Please design the pin for the elbow of a demolition machine's arm. There is one per machine, 30 a year.

From the joint's middle, the fork's cheeks run from ±75.3 to ±100.7 and are bored 40. Between them sits a boss, its ends at ±71.8, with two bronze bushes, each 40 long and 40 in bore before pressing; pressing closes them by about 0.05. The welded fork varies by up to 2 in width, which shim rings between bushes and cheeks take up. The bushes swing on the pin through 64°, greased, in concrete dust.

Our standard locking set goes on one end. It is a slit cone, 12 long and 40 outside, whose bore tapers at 12° to the axis, and a 72 mm cap, 8 thick, with an M16 × 35 screw. The cap's underside stands 0.7 off the cheek. The pin must not turn in the cheeks.

The joint carries about 100 kN and the breaker's shocks. The pin must come out on site.

Each cheek passes 50 kN to a bush whose middle lies 36 mm away, so the pin bends: 50,000 × 36 / 6,240 mm³ = about 290 MPa. Mild steel yields at about 235 MPa and would bend even without shocks, so the pin is 42CrMo4, quenched and tempered, which yields at about 650 MPa. It is turned, and induction hardened and ground where the bushes run, because grit would score a soft surface.

The diameter is 39.9 mm, which enters the 40 mm cheeks by hand and keeps a running gap once the bushes have closed in. A head, 48 mm across and 6 mm thick, stops it against one cheek.

The other end tapers at 12° for the cone and is tapped M16, 32 mm deep. It ends 1.5 mm inside the cheek's face, so the cap never touches it. The screw therefore drives the cone between pin and cheek, which locks the pin without squeezing the fork. With the screw out, the pin can be driven back.

Each pin is made to its own fork, because one length wouldn't suit them all. If a fork is more than 0.7 mm wider than its pin is made for, the cap meets the cheek before the cone grips, and the pin can turn; in a fork 2 mm wider, the pin would be 1.3 mm too short. So each welded fork is measured over its cheeks before its pin is turned, and the pin is made 1.5 mm shorter than that from under the head to the tapped end. For the drawn fork, 201.3 mm wide, that is 199.8 mm; for any other, the measured width goes into the program as its length. The fork's width is stamped on the pin's head, so that a spare can be made to fit.

The model, in FreeCAD:

```python
"""Elbow pin."""

import math
import FreeCAD as App
import Part
from FreeCAD import Vector

T8 = 7.94
T25 = 25.4
PITCH = {3: 0.5, 4: 0.7, 5: 0.8, 6: 1, 8: 1.25, 10: 1.5, 12: 1.75, 16: 2, 20: 2.5, 24: 3}
BIG = {"pin": 40, "screw": 16, "depth": 32, "cone": 12}
PIN_PLAY = 0.1
PIN_HEAD = 6
CONE_SLOPE = math.tan(math.radians(12))
CAP_RISE = 0.7
PIN_SHORT = 1.5
INNER = (127, 101.6)
SKIM = 1
RUN = [size - 2 * SKIM for size in INNER]
PAD = (100, 50.8, 9.525)
PAD_PLAY = 0.05
ROOM = [size / 2 + PAD_PLAY + PAD[2] + T8 for size in RUN]
FORK = ROOM[1] + T8


def turned(profile):
    """The body of revolution of a profile (radius, z)."""
    points = [Vector(x, 0, z) for x, z in profile]
    face = Part.Face(Part.makePolygon(points + points[:1]))
    return face.revolve(Vector(0, 0, 0), Vector(0, 0, 1), 360)


def blind_tap(d, depth, top):
    """A tapped hole down from the height top, with its core hole and the drill's point."""
    core, end = (d - PITCH[d]) / 2, depth + 3 * PITCH[d]
    hole = turned([(0, 0), (d / 2, 0), (d / 2, -depth), (core, -depth), (core, -end), (0, -end - 0.6 * core)])
    return hole.translated(Vector(0, 0, top))


def cone_radius(size, depth):
    """Of the taper, so deep under the cap."""
    return size["pin"] / 2 - 1.2 - (size["cone"] - depth) * CONE_SLOPE


size = BIG
length = 2 * (FORK + T25)  # over the drawn fork's cheeks; for each pin, put in the width measured on its own welded fork

r, head, end = (size["pin"] - PIN_PLAY) / 2, size["pin"] / 2 + 4, length / 2
taper = [(cone_radius(size, depth), end + CAP_RISE - depth) for depth in (size["cone"] + 1, CAP_RISE + PIN_SHORT)]
piece = turned([(0, -end - PIN_HEAD), (head - 1, -end - PIN_HEAD), (head, -end - PIN_HEAD + 1), (head, -end), (r, -end), (r, taper[0][1] - 0.7), *taper, (0, end - PIN_SHORT)])

result = piece.cut(blind_tap(size["screw"], size["depth"], end - PIN_SHORT))
Part.show(result)
```
